The door of a public cabinet opens with a flush rocker: press its lower end and the upper end tips out as a pull. Please design the rocker.

Origin: the middle of a 21 × 53.5 mm opening in a 2 mm door, on the door's back; Y up, Z outward. It turns on a 3 mm pin along X at Y 0, Z −4, in a housing 20.2 wide inside, and can swing 21 degrees. It carries a 3 mm catch pin along X at Y 0, Z −21.5, pressed in and pointing to −X, which must rise 5 mm to clear its keeper. There is free depth to Z −29 behind it.

A lock cylinder, 14 mm in diameter with a 17 mm bezel and 13 mm long behind the door's back, sits at Y 13.5. A return spring, 7 outside and 5.6 inside, pushes at Y −14. Hands use it daily, indoors; 12,000 a year.

Face, lock barrel, pivot and catch leg all belong to one small rigid piece, which suits a zinc die casting. Bores for pins and cylinder are reamed after casting, and the piece is nickel plated against wear from hands.

The face is 19.4 × 51.9 mm, which leaves 0.8 mm to the opening. Its front lower edge swings at 26.7 mm about the pin and still clears the door by 0.3. It stands 0.4 mm proud of the door, and a shallow groove near its lower end shows the thumb where to press.

The catch pin is 17.5 mm behind the pivot, so 21 degrees lift it 17.5 × sin 21° = 6.3 mm, against the 5 needed. The pivot pin runs through the catch's leg on one side and a short cheek on the other. The cylinder's boss is 18 mm across, for a 2 mm wall. A 4.5 mm pip keeps the spring in place.

The part in CadQuery (millimetres):

```python
"""Latch."""

import cadquery as cq

WALL = 2.5
PRESS = 0.03
LOCK_WIDTH = 21
LOCK_HEIGHT = 53.5
LOCK_GAP = 0.8
THUMB_MARGIN, THUMB_GROOVE, THUMB_GROOVE_DEEP = 2, 3, 0.5
LATCH_PIVOT = 4
LATCH_FACE = 2.4
LATCH_CHEEK = 7.5
LOCK_PIN = 3
CATCH_SET = 21.5
CATCH_ROOT_X = -1.7
CYLINDER_Y = 13.5
CYLINDER_D = 14
CYLINDER_SET = 13
LOCK_SPRING_Y = -14
LOCK_SPRING_PIP = 4.5
LOCK_SPRING_PIP_HEIGHT = 2
ZINC_ROOT = 0.4


def patch(x0, x1, y0, y1, z=0):
    return (
        cq.Workplane("XY", origin=(0, 0, z))
        .center((x0 + x1) / 2, (y0 + y1) / 2)
        .rect(abs(x1 - x0), abs(y1 - y0))
    )


def latch_casting():
    """Flush rocker: a press on its lower end lifts the catch and tips the upper end out as a pull."""
    w, h = LOCK_WIDTH / 2 - LOCK_GAP, LOCK_HEIGHT / 2 - LOCK_GAP
    body = patch(-w, w, -h, h).extrude(LATCH_FACE).edges("|Y").edges(">Z").fillet(1.2)
    # Thumb groove
    groove = patch(
        THUMB_MARGIN - w, w - THUMB_MARGIN, THUMB_MARGIN - h, THUMB_MARGIN + THUMB_GROOVE - h, LATCH_FACE
    ).extrude(-THUMB_GROOVE_DEEP)
    boss = cq.Workplane("XY").center(0, CYLINDER_Y).circle(CYLINDER_D / 2 + 2).extrude(-CYLINDER_SET, taper=1)
    # The pivot pin passes through the catch's leg and a cheek; a pip holds the spring
    leg = patch(-w, CATCH_ROOT_X + 0.4, -LOCK_PIN, LOCK_PIN).extrude(-CATCH_SET - LOCK_PIN, taper=1.2)
    cheek = patch(w - WALL, w, -LOCK_PIN, LOCK_PIN).extrude(-LATCH_CHEEK, taper=2.5)
    pip = (
        cq.Workplane("XY")
        .center(0, LOCK_SPRING_Y)
        .circle(LOCK_SPRING_PIP / 2)
        .extrude(-LOCK_SPRING_PIP_HEIGHT, taper=5)
    )
    body = body.cut(groove).union(boss).union(leg).union(cheek).union(pip)
    # Roots of the boss, leg, cheek and pip, without the outline of the face
    roots = cq.selectors.BoxSelector((0.1 - w, 0.1 - h, -0.01), (w - 0.1, h - 0.1, 0.01))
    return body.edges(roots).fillet(ZINC_ROOT)


bore = cq.Workplane("XY").center(0, CYLINDER_Y).circle(CYLINDER_D / 2).extrude(LOCK_HEIGHT, both=True)
pivot = cq.Workplane("YZ").center(0, -LATCH_PIVOT).circle((LOCK_PIN + 0.1) / 2).extrude(LOCK_WIDTH, both=True)
catch = cq.Workplane("YZ").center(0, -CATCH_SET).circle((LOCK_PIN - PRESS) / 2).extrude(LOCK_WIDTH, both=True)

result = latch_casting().cut(bore).cut(pivot).cut(catch)
```
